Each wheel of an outdoor rover is driven and carried by one short axle, 40 a year. Distances run outward from the centre of the drive shaft's joint. A yoke with a 5 mm bore ends at 14.5 mm and is driven by a 2 mm cross pin at 11; nothing may reach further in than 6.5. Two 6 × 12 × 4 bearings start at 14.5 and 22.5. An aluminium hexagon with a 6 mm bore runs from 26.8 to 33.5, with a 2 mm pin at 30. The wheel sits against it, and its M5 lock nut covers 39 to 45.2. The wheel brings up to 2.35 N m, and 105 N acting at 14 mm.

Two cross holes weaken a thin shaft, so they set the material: 42CrMo4, hardened to 42 HRC.

At the yoke pin the shaft is 4.98 mm thick. Its torsion section is about 24.3 − 8.3 = 16 mm³, so 2,350 N mm gives 147 MPa. At the hexagon's pin, bending is 105 × 16 = 1,680 N mm on about 9 mm³, or 185 MPa. Hardened steel has ample reserve for both.

The axle is turned from both ends and its seats are ground: 4.98 mm for the yoke, 5.99 mm for bearings and hexagon. The step lies at 14.5 mm, where the first bearing starts. The pins fix yoke and hexagon 0.3 mm further apart than the bearings need, so the wheel nut never clamps the bearings.

It starts at 6.7 mm, clear of the joint, and ends at 46.5 mm, just past the lock nut.

The model, in OpenSCAD:

```openscad
// Stub axle.

$fn = 96;

INNER_BEARING = 14.5;
HEX_TO = 33.5;
AXLE_END = 46.5;
HEX_PIN = 30;
FORK_DEPTH = 6.5;
YOKE_PIN = 11;
SHAFT_END = FORK_DEPTH + 0.2;

// A solid of revolution from its outside, as [diameter, height] pairs.
module shaft(steps) {
    rotate_extrude()
        polygon([
            [0, steps[0][1]],
            for (s = steps) [s[0] / 2, s[1]],
            [0, steps[len(steps) - 1][1]]
        ]);
}

// Holes along x from each point.
module holes(points, d, depth) {
    for (p = points)
        translate(p)
            rotate([0, 90, 0])
                cylinder(d = d, h = depth);
}

STUB_AXLE = [
    [4.4, SHAFT_END],
    [4.98, SHAFT_END + 0.3],
    [4.98, INNER_BEARING],
    [5.99, INNER_BEARING],
    [5.99, HEX_TO - 0.8],
    [5, HEX_TO - 0.3],
    [5, AXLE_END - 0.5],
    [4, AXLE_END]
];

difference() {
    shaft(STUB_AXLE);
    holes([[-4, 0, YOKE_PIN], [-4, 0, HEX_PIN]], 2, 8);
}
```
